- One of two cross rods, clipped under a trike's frame, that carry its radio tray.
- From the rod's middle: clips to the tray at 45 mm each side, clips to the frame at 118 mm each side. All are bought nylon P-clips for 6 mm rod, 8 mm wide.
- A bonded ring, 6.3 mm bore and 4 mm long, stands beside each clip to stop it creeping.
- Tray and radio weigh about 0.5 kg, four fifths of it on this rod: their centre of gravity lies about 20 mm ahead of it, and the other rod 105 mm. A landing slows them at 67 m/s².
- Flies, so every gram counts; lives outdoors.
- Twelve a year.

Clips and rings call for a smooth 6 mm round with no holes. The load is small: four fifths of 0.5 kg is 0.4 kg, and 67 m/s² on top of gravity's 9.8 makes that 31 N, or 15.4 N at each tray clip. Each acts 73 mm inside the frame's clip, which makes 1.12 N m.

A 6 × 1 mm tube has a section modulus of 17 mm³, so the stress is 66 MPa. In 7075 aluminium that is about a seventh of yield, and a solid rod would only add weight: the tube weighs 13 g, a solid one 24 g.

I saw it to 300 mm, which leaves 28 mm beyond each frame clip. Black anodising guards it against damp. The rings do the locating, so the tube needs no machining after the saw.

CAD program (CadQuery, mm):

```python
"""Rear tray rod. It runs along z from one end at z = 0; its middle, from which the clips are measured, is at z = 150."""

import cadquery as cq

TUBE_WALL, THIN_TUBE_D = 1, 6
TRAY_RODS = ((320, 150), (425, 125))  # station, half length

d, length = THIN_TUBE_D, 2 * TRAY_RODS[0][1]

result = cq.Workplane("XY").circle(d / 2).circle(d / 2 - TUBE_WALL).extrude(length)
```
